- Closes the underside of a small quadcopter and carries its landing legs, their drive and the downward sensors. x runs aft, y right, z up from the ground, in mm.
- Frame: seam at z 34.4 ahead of x -40, down to 17.8 at x -12, up to 21.9 from x 25. Screw faces for 1.6 mm screws at (-48.5, ±22.6, 34.5), (9.5, ±19, 14.2), (46, ±13.4, 13.2). Its front wall, 1 thick and leaning 6°, reaches down to z 8.6 at x -29.8, within y ±19. Its rear hinge housings reach down to z 6.2 outside y ±18.6, from x 28 to 57.
- Legs: crosswise axis at x -22, z 10.2; hubs 4.8 across; legs outside y ±19.6, swinging 116° from pointing aft. Landings press them forward; the aircraft weighs 2.8 N. Their shaft carries a gear 12.2 across, y 7.6 to 9.6, and an angle sensor 8.4 square, y -6.4 to -4, that rests on the cover.
- Gearmotor: 6 across, axis x -13.8, z 10.2, from y -14.4 to 6.6; its pinion's 3.4 sleeve, y 10.1 to 11.7, needs support. A strap over both is screwed down at (-8.7, -9.5) and (-8.7, 4.4), on faces at z 13.2.
- Cameras 6.8 square at x -1.5 and 31; range sensor 7.6 x 13.6 at x 12.8.
- Port board: underside z 13.3, screws at (53.5, ±11.2); USB-C at z 16.1, card at z 12.5, facing aft.
- Cooling air leaves downward behind x 36.
- Outdoor, -10 to 40 °C; 150,000 a year.

So many seats in one cover call for a moulding. I use PC-ABS with a 1.1 mm wall, and the core forms the inside from above. Slides make the leg bearings and the port mouths, which lie across the draw.

The legs lie in rebates in the sides. The front face of each rebate is the leg's stop, so a landing goes straight into the cover and not into the drive. The hubs turn in plain 5.05 mm bores, with 0.25 mm of play.

Two saddles carry the gearmotor, and a third upright holds the lower half of a bearing for its pinion. The screw heads sit in wells, clear of the ground. Two ribs a side stand behind the frame's flanks and centre the cover. Five slots of 12 x 1.8 mm let the cooling air out, about 105 mm² together.

The part in CadQuery (millimetres):

```python
"""Belly cover."""

import math
import cadquery as cq

LEFT, RIGHT = -1, 1
SIDES = (LEFT, RIGHT)
WALL = 1.0
BELLY_WALL = 1.1
SEAM = 0.12  # shadow gap between covers
BOND = 0.04  # adhesive line
DRAFT = 1.0
FUSELAGE = [
    (-26.4, 68.4, 19.5, 67.2, 27.2, 55.0, 23.4, 8.5, 17.5, 4.0),
    (-6.0, 67.2, 19.3, 65.6, 26.8, 53.2, 22.8, 10.0, 15.5, 5.5),
    (12.0, 64.3, 18.5, 62.6, 25.9, 51.2, 22.0, 10.6, 14.5, 6.4),
    (30.0, 60.3, 17.3, 58.7, 24.7, 48.9, 20.9, 10.8, 14.0, 6.8),
    (48.0, 55.9, 15.7, 54.5, 23.2, 46.4, 19.6, 11.0, 13.5, 7.1),
    (66.0, 51.2, 12.4, 50.3, 19.4, 44.0, 17.2, 11.4, 12.0, 7.6),
]
CORNERS = (4, 3, 4, 4)  # blends at top edge, crease, chine and belly edge
END_BLEND = 2.2
SHOULDER_R = 2.5
SHOULDER = [(-60.8, 21.5, 49.4), (-55.0, 35.0, 49.0), (-37.5, 35.5, 50.0), (-23.0, 23.6, 54.0), (-17.0, 17.7, 64.4), (-31.0, 21.4, 58.9), (-20.0, 17.6, 51.0),
            (-59.6, 21.9, 36.5), (-53.8, 34.6, 36.0), (-39.0, 35.0, 35.5), (-24.0, 21.6, 30.0), (-28.5, 20.3, 9.2), (-24.0, 20.0, 9.2)]
HOUSING_R = 2.0
HOUSING = [(28.5, 18.0, 25.0), (55.5, 17.0, 25.0), (37.0, 33.8, 19.6), (51.5, 34.0, 19.3), (39.5, 33.6, 8.2), (51.0, 33.7, 8.2), (35.5, 18.0, 8.2), (54.8, 17.0, 8.2)]
HOUSING_IN = 18.6
BELLY_SEAM, BELLY_SEAM_R = [(-80, 34.4), (-40, 34.4), (-28, 31.6), (-12, 17.8), (25, 21.9), (80, 21.9)], (0, 0, 10, 10, 0, 0)
LIP_PLAY = 0.08
BELLY_RIBS = (13.8, 19.6)  # centre the belly cover in the frame
NOSE_AT, NOSE_LEAN = (-45, 0, 41), 6
NOSE = cq.Location(cq.Vector(*NOSE_AT), cq.Vector(0, 1, 0), NOSE_LEAN)
BULKHEAD_U = 18.5
LEG_AXIS, LEG_SWING = (-22, 10.2), 116
LEG_IN = 19.6
LEG_HUB_D = 4.8
LEG_BOSS_IN = 16.8
MODULE = 0.4
WHEEL_TEETH = 29
PINION_TEETH = 12
PINION_Y, JOURNAL_D, JOURNAL_Y = (7.1, 9.7), 3.4, (10.1, 11.7)  # its teeth, and its sleeve that runs in an outboard bearing
DRIVE_X = LEG_AXIS[0] + MODULE * (WHEEL_TEETH + PINION_TEETH) / 2
DRIVE_D = 6
DRIVE_Y = (-14.4, 6.6)
DRIVE_SADDLES = (-9.5, 4.4)
STRAP_X = -8.7
LEG_SENSOR = (8.4, 2.4)
LEG_SENSOR_Y = -6.4
PILOT = 1.3
CLEAR = 1.9
BOSS_D = 3.6
WELL_D = 3.5
BELLY_SCREWS = [(-48.5, 22.6, 33.32), (9.5, 19.0, 13.0), (46.0, 13.4, 12.0)]
LUG_T, TONGUE_HALF = 1.2, 19.0
BOARDS = {
    "main": (-6, 42.5, 15.8, 13.3, 1.0, [(-1.5, 12.5), (39, 12.5)]),
    "motor": (2, 52, 16, 48.0, 1.0, [(13.2, 12.8), (42, 12.8)]),
    "satellite": (-22.3, -3.3, 14.8, 48.0, 1.0, [(-19.1, 11.5), (-6.6, 11.5)]),
    "port": (49.3, 64.0, 14.3, 13.3, 1.0, [(53.5, 11.2)]),
}
BLISTER = [(7.0, 11.0, 5.0), (18.5, 11.0, 5.2), (5.0, 12.0, 9.0), (21.5, 12.0, 9.0)]
KEEL = [(-23.0, 2.5, 2.5), (-17.0, 2.5, 2.5), (-25.6, 9.8, 4.0), (-19.5, 9.8, 4.0), (-27.2, 11.5, 8.0), (-13.0, 11.5, 8.0)]
RANGE_X, RANGE_Z, DOWN_CAMERAS, DOWN_Z = 12.8, 4.9, (-1.5, 31.0), 8.4
EXHAUST, EXHAUST_X, EXHAUST_Y = (12, 1.8), 44, (-7, -3.5, 0, 3.5, 7)  # slots that let the cooling air out
USB, CARD = (9.5, 3.6, 16.1), (12.4, 1.6, 12.5)  # mouths for a USB-C plug and a microSD card: width, height, level
NAIL_NOTCH = (7, 2.6, 11.0)


def slope(degrees):
    return math.tan(math.radians(degrees))


def outline(points, radius, inset, plane):
    """A closed polygon with rounded corners, moved in by inset."""
    corners = [cq.Vector(*p) for p in points]
    radii = radius if isinstance(radius, (tuple, list)) else [radius] * len(corners)
    turn = math.copysign(1, sum(a.cross(b).z for a, b in zip(corners, corners[1:] + corners[:1])))
    arcs = []
    for before, corner, after, r in zip(corners[-1:] + corners, corners, corners[1:] + corners[:1], radii):
        a, b = (corner - before).normalized(), (after - corner).normalized()
        bend = math.atan2(a.cross(b).z, a.dot(b))
        inward = (cq.Vector(-a.y, a.x) + cq.Vector(-b.y, b.x)).normalized() * turn
        corner, way = corner + inward * (inset / math.cos(bend / 2)), math.copysign(1, bend * turn)
        r = r and max(r - inset * way, 0.2)
        run = r * abs(math.tan(bend / 2))
        arc = (corner - a * run, corner + inward * (way * r * (1 / math.cos(bend / 2) - 1)), corner + b * run)
        arcs.append([(p.x, p.y) for p in arc])
    sketch = cq.Workplane(plane).moveTo(*arcs[0][0])
    for arc, following in zip(arcs, arcs[1:] + arcs[:1]):
        if math.dist(arc[0], arc[2]) > 1e-6:
            sketch = sketch.threePointArc(arc[1], arc[2])
        sketch = sketch.lineTo(*following[0])
    return sketch.close().val()


def across(axis, value):
    """The plane square to an axis, with (y, z), (x, z) or (x, y) as its coordinates."""
    name, origin = {"x": ("YZ", (value, 0, 0)), "y": ("XZ", (0, value, 0)), "z": ("XY", (0, 0, value))}[axis]
    return cq.Plane.named(name, origin)


def prism(points, axis, start, end, radius=0, inset=0.0, draft=0.0):
    """An outline run along an axis; with draft it narrows toward its end."""
    first = outline(points, radius, inset, across(axis, start))
    if not draft:
        return cq.Solid.extrudeLinear(first, [], across(axis, end).origin - across(axis, start).origin)
    return cq.Solid.makeLoft([first, outline(points, radius, inset + abs(end - start) * slope(draft), across(axis, end))], True)


def oblong(a0, a1, b0, b1):
    return [(a0, b0), (a1, b0), (a1, b1), (a0, b1)]


def centred(length, width, a=0.0, b=0.0):
    return oblong(a - length / 2, a + length / 2, b - width / 2, b + width / 2)


def peg(d, axis, start, end, at=(0, 0), draft=0.0):
    """A round boss or hole along an axis; with draft it narrows toward its end."""
    a, b = (across(axis, v).toWorldCoords(tuple(at)) for v in (start, end))
    length = abs(end - start)
    if draft:
        return cq.Solid.makeCone(d / 2, d / 2 - length * slope(draft), length, a, b - a)
    return cq.Solid.makeCylinder(d / 2, length, a, b - a)


def hull(points):
    """The convex polyhedron around some points."""
    corners = [cq.Vector(*p) for p in points]
    sides = {}
    for i, a in enumerate(corners):
        for j in range(i):
            for k in range(j):
                normal = (corners[j] - a).cross(corners[k] - a)
                if normal.Length < 1e-6:
                    continue
                normal = normal.normalized()
                heights = [normal.dot(p - a) for p in corners]
                if max(heights) > 1e-6:
                    if min(heights) < -1e-6:
                        continue
                    normal = normal * -1
                flat = tuple(n for n, height in enumerate(heights) if abs(height) < 1e-6)
                sides[flat] = normal
    faces = []
    for flat, normal in sides.items():
        loop = [corners[n] for n in flat]
        centre = sum(loop, cq.Vector(0, 0, 0)) * (1 / len(loop))
        u = (loop[0] - centre).normalized()
        v = normal.cross(u)
        loop.sort(key=lambda p: math.atan2((p - centre).dot(v), (p - centre).dot(u)))
        faces.append(cq.Face.makeFromWires(cq.Wire.makePolygon(loop, close=True)))
    return cq.Solid.makeSolid(cq.Shell.makeShell(faces))


def pebble(centres, radius):
    """A faceted body whose edges and corners are blended."""
    skins = hull(centres).shell([], radius).Shells()
    return cq.Solid.makeSolid(max(skins, key=lambda skin: skin.Area()))


def handed(shape, side):
    return shape if side == RIGHT else shape.mirror("XZ")


def both(*shapes):
    return [handed(shape, side) for shape in shapes for side in SIDES]


def wide(half):
    """Points of the right half, with those of the left."""
    return [(p[0], p[1] * side, *p[2:]) for p in half for side in SIDES]


def above_belly():
    """All that lies over the seam."""
    line = BELLY_SEAM
    return prism([*line, (line[-1][0], 120), (line[0][0], 120)], "y", -60, 60, (*BELLY_SEAM_R, 0, 0))


def fuselage_section(row, inset, plane):
    _, crown, *rest = row
    half = list(zip(rest[::2], rest[1::2]))
    edge_y, edge_z = half[0]
    points = [(0, 2 * crown - edge_z - 0.2 * (crown - edge_z)), *half, *((-y, z) for y, z in reversed(half))]
    crown_r = 0.7 * edge_y**2 / (points[0][1] - edge_z)
    return outline(points, (crown_r, *CORNERS, *CORNERS[::-1]), inset, plane)


def fuselage(inset=0.0):
    lean = slope(NOSE_LEAN)
    front = cq.Plane((FUSELAGE[0][0] - lean * NOSE_AT[2] + inset, 0, 0), (0, 1, 0), (1, 0, -lean))
    back = cq.Plane((FUSELAGE[-1][0] - inset - 0.6, 0, 0), (0, 1, 0), (1, 0, -slope(DRAFT)))
    planes = [front, *(across("x", row[0]) for row in FUSELAGE[1:-1]), back]
    body = cq.Solid.makeLoft([fuselage_section(row, inset, plane) for row, plane in zip(FUSELAGE, planes)])
    ends = cq.Workplane(obj=body).faces("<X or >X").edges().vals()
    return body.fillet(max(END_BLEND - inset, 0.2), ends)


def shoulder(inset=0.0):
    return pebble(SHOULDER, SHOULDER_R - inset)


def housing(inset=0.0):
    return pebble(HOUSING, HOUSING_R - inset)


def airframe(inset=0.0):
    return fuselage(inset).fuse(*both(shoulder(inset)))


def boss(at, tip, root, d=BOSS_D):
    """A screw boss along z, d across at its tip."""
    return peg(d + 2 * abs(root - tip) * slope(0.6), "z", root, tip, at[:2], 0.6)


def pilot(at, mouth, end, axis="z"):
    return peg(PILOT, axis, mouth, end, at[:2], 0.55)


def board_holes(name):
    return wide(BOARDS[name][5])


def flank_y(x, z):
    """Of the right flank's outside, between crease and chine."""
    before, after = next(pair for pair in zip(FUSELAGE, FUSELAGE[1:]) if pair[1][0] >= x)
    crease_y, crease_z, chine_y, chine_z = (a + (b - a) * (x - before[0]) / (after[0] - before[0]) for a, b in zip(before[4:8], after[4:8]))
    return chine_y + (crease_y - chine_y) * (z - chine_z) / (crease_z - chine_z)


def bulkhead_tongue(grow=0.0):
    """Where the frame's front wall reaches down into the belly cover."""
    return prism([(-30.4, 8.6), (-22, 8.6), (-22, 40), (-30.9, 40)], "y", -TONGUE_HALF - grow, TONGUE_HALF + grow, 0, -grow)


def leg_recess(grow=0.0):
    """The rebate that a right leg lies in; its front face is the stop that carries a landing."""
    x, z = LEG_AXIS
    down = cq.Vector(math.cos(math.radians(LEG_SWING)), -math.sin(math.radians(LEG_SWING)))
    foot = cq.Vector(down.y, -down.x) * 4.62 + down * 14
    corner = foot + down * ((4.95 - foot.y) / down.y)
    side = [(corner.x, corner.y), (23.4, 4.15), (27, -0.2), (28, foot.y), (foot.x, foot.y)]
    outboard = cq.Solid.makeBox(90, 20, 40, cq.Vector(-50, 0, -20))
    outboard = outboard.moved(cq.Location(cq.Vector(0, LEG_IN - 0.3 - grow, z), cq.Vector(1, 0, 0), -1))
    return prism([(x + a, z + b) for a, b in side], "y", 17, 30, (4.62, 2.8, 1.5, 0, 0), -grow).intersect(outboard)


def belly_body(inset=0.0):
    body = airframe(inset).fuse(pebble(wide(BLISTER), 1.5 - inset), pebble(wide(KEEL), 1.5 - inset))
    return body.cut(*both(leg_recess(inset)))


def housing_notch():
    side = [(HOUSING_IN - 0.05, 0), (30, 0), (30, 30), (16.5, 30), (16.5, 10.6), (HOUSING_IN - 0.15, 10.6)]
    return housing(-SEAM).intersect(prism(side, "x", 20, 62))


def belly_rib(x):
    """Stands up behind the frame's right flank."""
    (x0, z0), (x1, z1) = BELLY_SEAM[3:5]
    seam = z0 + (z1 - z0) * (x - x0) / (x1 - x0)
    y = flank_y(x, seam) - WALL - LIP_PLAY
    side = [(y - 1.6, 7), (y - 1.4, seam + 1.5), (y - 0.4, seam + 1.5), (y, seam + 0.8), (y, seam - 0.3), (y + 0.5, seam - 0.3), (y + 0.5, 7)]
    return prism(side, "x", x - 1, x + 1).intersect(prism(centred(1.35, 20, x, y), "z", 7, seam + 2, 0, 0, 0.5))


def belly_well(at, grow=0.0):
    """The recess that a screw of the belly cover sits in."""
    return peg(WELL_D + 2 * grow + 2 * at[2] * slope(0.6), "z", 0, at[2] + grow * LUG_T / WALL, at[:2], 0.6)


def port_mouths(start=63.0, end=70.0):
    return [prism(centred(w, h, 0, z), "x", start, end, 0.45 * h) for w, h, z in (USB, CARD, NAIL_NOTCH)]


def journal_bore():
    return peg(JOURNAL_D + 0.12, "y", PINION_Y[1], JOURNAL_Y[1] + 1, (DRIVE_X, LEG_AXIS[1]))


(x, z), (well_x, well_y, well_z) = LEG_AXIS, BELLY_SCREWS[0]
bearing = prism([(x - 3.7, 2), (x + 3.7, 2), (x + 3.5, z + 3.5), (x - 3.5, z + 3.5)], "y", 15, 19, (0, 0, 3.3, 3.3))
bearing = bearing.intersect(prism([(LEG_BOSS_IN - 0.15, 1), (20, 1), (20, z + 4), (LEG_BOSS_IN, z + 4)], "x", x - 5, x + 5))
web = prism(oblong(well_x - 2.3, well_x + 2.3, 17, well_y), "z", 20, well_z + LUG_T - 0.2, 0, -0.15, 0.6)

cover = belly_body().clean().cut(above_belly(), belly_body(BELLY_WALL)).clean()

inside = both(*(belly_well(at, WALL) for at in BELLY_SCREWS), bearing, web)
inside += [prism(oblong(DRIVE_X - DRIVE_D / 2 - 1.1, STRAP_X, y - 0.6, y + 0.6), "z", 1, z, 0, -0.1, 0.8) for y in DRIVE_SADDLES]
inside += [boss((STRAP_X, y), z + DRIVE_D / 2, 2, 4.3) for y in DRIVE_SADDLES]
inside += [boss(at, BOARDS["port"][3], 6) for at in board_holes("port")]
inside += [prism(centred(7.6, 7.6, at), "z", 4, DOWN_Z, 1, -0.1, 1) for at in DOWN_CAMERAS]
inside += [prism(centred(9, 15, RANGE_X), "z", 3, RANGE_Z, 1), prism(oblong(DRIVE_X - 3, DRIVE_X + 3, *JOURNAL_Y), "z", 2, z, 0, -0.05, 0.8)]
inside += [prism(centred(6, 1.3, x, LEG_SENSOR_Y + LEG_SENSOR[1] / 2), "z", 1, z - LEG_SENSOR[0] / 2 - BOND, 0, 0, 0.8)]
inside += both(*(belly_rib(rib_x) for rib_x in BELLY_RIBS))
mid_wall = belly_body(WALL / 2)
cover = cover.fuse(*(solid for body in inside for solid in body.intersect(mid_wall).clean().Solids())).clean()

behind_nose = cq.Solid.makeBox(BULKHEAD_U + 2, 40, 60, cq.Vector(0, -20, -50)).moved(NOSE)
cover = cover.cut(bulkhead_tongue(SEAM).intersect(behind_nose), *both(housing_notch()), *port_mouths()).clean()

holes = [*(belly_well(at) for at in BELLY_SCREWS), *(peg(CLEAR, "z", at[2] - 1, at[2] + 2, at[:2]) for at in BELLY_SCREWS), peg(LEG_HUB_D + 0.25, "y", 15, 21, LEG_AXIS)]
holes += [pilot(at, BOARDS["port"][3], 8.7) for at in BOARDS["port"][5]]
cover = cover.cut(*both(*holes)).clean()

openings = [peg(DRIVE_D + 2 * BOND, "y", -12, DRIVE_Y[1], (DRIVE_X, z)), journal_bore()]
openings += [pilot((STRAP_X, y), z + DRIVE_D / 2, 9.2) for y in DRIVE_SADDLES]
openings += [peg(5.2, "z", 3, DOWN_Z + 1, (at, 0), 4) for at in DOWN_CAMERAS]
openings += [prism(centred(5.4, 11.4, RANGE_X), "z", 2, 6, 1.2)]
cover = cover.cut(*openings).clean()

cover = cover.cut(*(prism(centred(*EXHAUST, EXHAUST_X, y), "z", 5, 10, 0.8) for y in EXHAUST_Y)).clean()

result = cq.Workplane(obj=cover)
```
